Lock a timing pulley to a plain 6.35 mm shaft so that 1.25 N m, reversing at every step, cannot shift it. It has to slide on by hand and come off again without a puller.

Take z = 0 at the pulley's end face, outward positive. A steel ring lies on that face, with its outer face at z = 8.1. The ring's bore tapers inward at 10° a side from 10.1 mm there to 7.2 mm at z = 0. It has three through holes at radius 7.5 mm, at 90°, 210° and 330°; behind them the pulley is tapped M2.5. The screws may be tightened to 0.35 N m. The shaft ends at z = 10. Keep within 36 mm diameter and z = 15, with no heads standing out, as the belt is fitted by hand. 3,000 a year.

I make disc and cone in one piece of C45, which is springy enough for jaws. Cone and bore are turned in one chucking, so the grip is concentric.

Three screws at 0.35 N m pull about 2.1 kN. With friction of 0.15 on the 10° cone and on the shaft, that presses the jaws on the shaft with 2,100 / (tan 18.5° + 0.15) = 4.3 kN, which holds 0.15 × 4,300 × 3.175 mm = 2.0 N m.

The bore is 6.36 mm, so the piece slides on. Two crossed slits, 0.6 mm wide, divide the cone into four jaws. They bend at a neck only 0.85 mm thick, so little of the screws' pull is lost in closing them. They grip over 3.8 mm; the bore is relieved beyond that.

The disc is 2.4 mm thick and 24.6 mm across, with countersinks for flush heads. Three tapped M2.5 holes stand between the screws. To loosen it, the same screws go in there and push against the ring.

The part in CadQuery (millimetres):

```python
"""Clamp disc. Here z = 0 lies 21.5 mm behind the pulley's end face. It slides on by hand. Three screws, at 0.35 N m, draw its slit cone into the steel ring, and the four jaws bend at their thin neck and close on the shaft.
To loosen it, the same screws go into the three tapped holes and push against the ring."""

import math
import cadquery as cq

CHAMFER = 0.3
SHAFT_D = 6.35
CLAMP_D = 24.6
CLAMP_END = 29.6
DISC_GAP, DISC_T = 0.3, 2.4
CONE_D, CONE_ANGLE, CONE_L, SLIT_W = 10.2, 10, 7, 0.6
JAW_BORE = SHAFT_D + 0.01  # H7
JAW_RELIEF_D, JAW_RELIEF_L = 6.6, 5
JAW_NECK_D, JAW_NECK_L = 8.3, 2.5
CLAMP_SCREW_R = 7.5
CLAMP_ANGLES = (90, 210, 330)
JACK_ANGLES = [a + 60 for a in CLAMP_ANGLES]
M25 = 2.5
M25_CLEAR = 2.9
M25_SINK = 5.7
DISC_FACE = CLAMP_END + DISC_GAP + DISC_T


def polar(r, angle):
    return (r * math.cos(math.radians(angle)), r * math.sin(math.radians(angle)))


def slope(length, angle):
    return abs(length) * math.tan(math.radians(angle))


def cone_r(z):
    return CONE_D / 2 - slope(CLAMP_END + DISC_GAP - z, CONE_ANGLE)


outer, bore, under = CLAMP_D / 2, JAW_BORE / 2, CLAMP_END + DISC_GAP
tip, relief, neck = under - CONE_L, JAW_RELIEF_D / 2, DISC_FACE - JAW_RELIEF_L

disc = (
    cq.Workplane("XZ")
    .polyline([
        (bore, tip + CHAMFER), (bore + CHAMFER, tip), (cone_r(tip), tip), (cone_r(under - JAW_NECK_L), under - JAW_NECK_L),
        (JAW_NECK_D / 2, under - JAW_NECK_L), (JAW_NECK_D / 2, under), (outer, under), (outer, DISC_FACE - CHAMFER),
        (outer - CHAMFER, DISC_FACE), (relief + CHAMFER, DISC_FACE), (relief, DISC_FACE - CHAMFER), (relief, neck), (bore, neck - CHAMFER),
    ])
    .close()
    .revolve(360, (0, 0, 0), (0, 1, 0))
)

for length, width in ((2 * CONE_D, SLIT_W), (SLIT_W, 2 * CONE_D)):
    slit = cq.Workplane("XY", origin=(0, 0, tip)).rect(length, width).extrude(CONE_L - DISC_GAP)
    disc = disc.cut(slit)

disc = (
    disc.faces(">Z").workplane(origin=(0, 0, DISC_FACE))
    .pushPoints([polar(CLAMP_SCREW_R, a) for a in CLAMP_ANGLES])
    .cskHole(M25_CLEAR, M25_SINK, 90)
    .faces(">Z").workplane(origin=(0, 0, DISC_FACE))
    .pushPoints([polar(CLAMP_SCREW_R, a) for a in JACK_ANGLES])
    .hole(M25)
)

result = disc
```
